- Starboard wall of a seabed survey vehicle's frame; one a year, in sea water.
- Datum: x from mid-length toward the bow, z from the ground, in mm.
- M8 screws from outside hold the deck (x ±125, ±385, ±515, z 57.5, through a 25 mm skid), bulkheads (±165, z 200 and 395), bow guard (502, 570, z 362.5), stern guard (−502, −552, z 307.5) and shelf (same x, z 362.5).
- Lifting lug: M8 at (0, 712) and (±23, 672), 4 kN upward.
- Thruster hanger: M6 at (±28, 602).
- Float rods, M8: ±190, ±334, ±478 at z 663; eye nuts on the last pair.
- Passing through: 200 mm caps of the battery vessels, drawn out with their trays for service (±320, 190); 128 mm jets, 35° to the plate (±324, 459); 10 mm rods in 16 mm grommets (±515, 154); ropes (±500, 568).
- Outside, M6 pairs 44 apart at x −212, −282, −352, z 715; inside, M6 clips at (283, 318), (−357, 318).

The plate joins nearly everything, so it's one flat sheet with all positions cut in a router. I choose 25 mm HDPE: it just floats, doesn't corrode and takes knocks. The lug's 4 kN over three M8 screws bears on it with 4,000/(3 × 8 × 25) = 6.7 MPa.

The outline is 1,188 × 715 mm, with 3 mm rounds on the outer edges. Each leaning side window is 244 mm wide at jet height. The slanting jet is 223 mm wide in the plate's middle, so the window's edges clip it by about 7 mm at the faces. Openings of 210 mm let the battery vessels' 200 mm caps through. A third window lies between the jets.

The frame screws sit in 18 × 10 mm counterbores, which hide a 1.6 mm washer and an 8 mm head. HDPE holds threads badly, so blocks and clips get countersunk inserts, pressed in from the face opposite each screw. Tightening then draws them home.

The model, in CadQuery:

```python
"""Starboard plate, lying on its inner face: x points to the bow, y up from the ground (the brief's z) and z outward.

The constants count x toward the stern; flipped() turns them round.
"""

import cadquery as cq

CLEAR = {3: 3.4, 4: 4.5, 5: 5.5, 6: 6.6, 8: 9.0}
PLASTIC_PRESS = 0.1
INSERTS = {4: (7, 10), 5: (8, 11), 6: (10, 14)}  # body and head of the knurled inserts, pressed in from behind so that their screws draw them home
PLATE = 25
PLATE_TOP, PLATE_FOOT, PLATE_END, BOW_EDGE, EDGE_ROUND = 745, 30, 575, -613, 3
SIDE_OUTLINE = [(PLATE_END, PLATE_TOP, 4), (-PLATE_END, PLATE_TOP, 4), (BOW_EDGE, 535, 200), (BOW_EDGE, 320, 200), (-565, PLATE_FOOT, 70), (PLATE_END, PLATE_FOOT, 70)]
SIDE_WINDOW = [(174, 591, 34), (222, 365, 34), (468, 365, 34), (416, 591, 34)]
MIDDLE_WINDOW = [(-55, 578, 22), (-131, 312, 24), (131, 312, 24), (55, 578, 22)]
ROPE_HOLE_D, ROPE_X, ROPE_Z = 34, 500, 568
ROD_Z, ROD_PITCH, ROD_SEAT = 663, 144, (22, 12)
ROD_X = [190 + k * ROD_PITCH for k in range(3)]
SPARE_D, SPARE_STEP = 12, 34
TIE_HOLE_D, TIE_HOLES = 8, [(s * x, 440) for s in (-1, 1) for x in (125, 180)]
HATCH_D = 210  # in the starboard plate, before each battery vessel
SPARE_X = [ROD_X[0] - SPARE_STEP, ROD_X[1] - SPARE_STEP, ROD_X[1] + SPARE_STEP, ROD_X[2] + SPARE_STEP]
BOLT_SEAT, SMALL_SEAT = (18, 10), (13, 8)  # counterbores for M8 and M6 with their washers
GUARD_TOP = 375
STERN_GUARD_TOP = 320
GUARD_Z, STERN_GUARD_Z = GUARD_TOP - PLATE, STERN_GUARD_TOP - PLATE
BOW_GUARD_BOLTS, STERN_GUARD_BOLTS = (-502, -570), (502, 552)
DECK_Z = 45
DECK_BOLTS = (-515, -385, -125, 125, 385, 515)
CLIP_Z = 318
CLIP_REACH = 15
BULKHEAD_X = 165
BULKHEAD_BOLTS = (200, 395)
LUG_BOLTS = [(0, 712), (-23, 672), (23, 672)]
BATTERY = dict(d=200, wall=18, length=500, flange=20, screw=6, screws=6, z=190, cradles=160, seal=164)
BATTERY_X = 320
BATTERY_PORTS = dict(power=(-22, 48), signal=(22, 48), valve=(62, 0))
HEAVE_BOLTS = [(-28, 602), (28, 602)]
MAGNET_H = 50
WEIGHT_H = 100
SHIM_T = 0.3  # unmagnetic, so that no remanence holds the weight
RELEASE_X = 515
RELEASE_Z = 225
KEEPER_D = 10
KEEPER_GROMMET = 16
WEIGHT_HOLE, WEIGHT_HOLE_Z, WEIGHT_GAP = 14, 78, 0.5  # on deck a weight hangs on its keeper, from which its magnet lifts it
WEIGHT_Z = RELEASE_Z - MAGNET_H - SHIM_T - WEIGHT_GAP - WEIGHT_H
KEEPER_Z = WEIGHT_Z + WEIGHT_HOLE_Z + (WEIGHT_HOLE - KEEPER_D) / 2
WHIP_X = 282
WHIP_Z = 715
WHIP_SCREWS = (-22, 22)
STOP_X, POWER_X = WHIP_X + 70, WHIP_X - 70  # the two shorting plugs stand beside the whip, in reach from a boat
BOTH = (-1, 1)


def outline(corners):
    """A polygon with rounded corners."""
    points = [c[:2] for c in corners]
    shape = cq.Sketch().polygon(points + points[:1])
    for x, y, size in corners:
        shape = shape.reset().vertices(cq.selectors.NearestToPointSelector((x, y, 0))).fillet(size)
    return shape.reset()


def flipped(corners, x=1, y=1):
    return [(x * c[0], y * c[1], *c[2:]) for c in corners][::-1]


def insert_hole(d):
    return dict(diameter=INSERTS[d][0] - PLASTIC_PRESS, cskDiameter=INSERTS[d][1], cskAngle=90)


CROSS_BOLTS = [*((s * BULKHEAD_X, z) for s in BOTH for z in BULKHEAD_BOLTS), *((x, GUARD_Z + PLATE / 2) for x in BOW_GUARD_BOLTS), *((x, STERN_GUARD_Z + PLATE / 2) for x in STERN_GUARD_BOLTS)]
SHELF_BOLTS = [(x, GUARD_Z + PLATE / 2) for x in STERN_GUARD_BOLTS]
SKID_BOLTS = [(x, DECK_Z + PLATE / 2) for x in DECK_BOLTS]
CLIP_X = [s * BATTERY_X - BATTERY_PORTS["power"][0] for s in BOTH]
BLOCK_INSERTS, CLIP_INSERTS = [(x + a, WHIP_Z) for x in (WHIP_X, STOP_X, POWER_X) for a in WHIP_SCREWS], [(x + CLIP_REACH, CLIP_Z) for x in CLIP_X]

outer_face = cq.Workplane("XY", origin=(0, 0, PLATE))
inner_face = cq.Workplane(cq.Plane(origin=(0, 0, 0), xDir=(1, 0, 0), normal=(0, 0, -1)))  # its y points down

plate = outer_face.placeSketch(outline(flipped(SIDE_OUTLINE, -1))).extrude(-PLATE)
for window in (SIDE_WINDOW, flipped(SIDE_WINDOW, -1), MIDDLE_WINDOW):
    plate = plate.cut(outer_face.placeSketch(outline(window)).extrude(-PLATE))

plate = (
    plate.copyWorkplane(outer_face)
    .pushPoints([(s * ROPE_X, ROPE_Z) for s in BOTH])
    .hole(ROPE_HOLE_D)
    .pushPoints([(s * BATTERY_X, BATTERY["z"]) for s in BOTH])
    .hole(HATCH_D)
    .faces(">Z")
    .edges()
    .fillet(EDGE_ROUND)
)

plate = (
    plate.copyWorkplane(outer_face)
    .pushPoints([(s * x, ROD_Z) for s in BOTH for x in ROD_X[:2]])
    .cboreHole(CLEAR[8], *ROD_SEAT)
    .pushPoints([(s * x, ROD_Z) for s in BOTH for x in SPARE_X])
    .hole(SPARE_D)
    .pushPoints(TIE_HOLES)
    .hole(TIE_HOLE_D)
    .pushPoints(flipped(CROSS_BOLTS + SHELF_BOLTS, -1))
    .cboreHole(CLEAR[8], *BOLT_SEAT)
    .pushPoints(HEAVE_BOLTS)
    .cboreHole(CLEAR[6], *SMALL_SEAT)
    .pushPoints(LUG_BOLTS + SKID_BOLTS + [(s * ROD_X[2], ROD_Z) for s in BOTH])
    .hole(CLEAR[8])
    .pushPoints(flipped(CLIP_INSERTS, -1))
    .cskHole(**insert_hole(6))
    .pushPoints([(s * RELEASE_X, KEEPER_Z) for s in BOTH])
    .hole(KEEPER_GROMMET)
    .copyWorkplane(inner_face)
    .pushPoints(flipped(BLOCK_INSERTS, -1, -1))
    .cskHole(**insert_hole(6))
)

result = plate
```
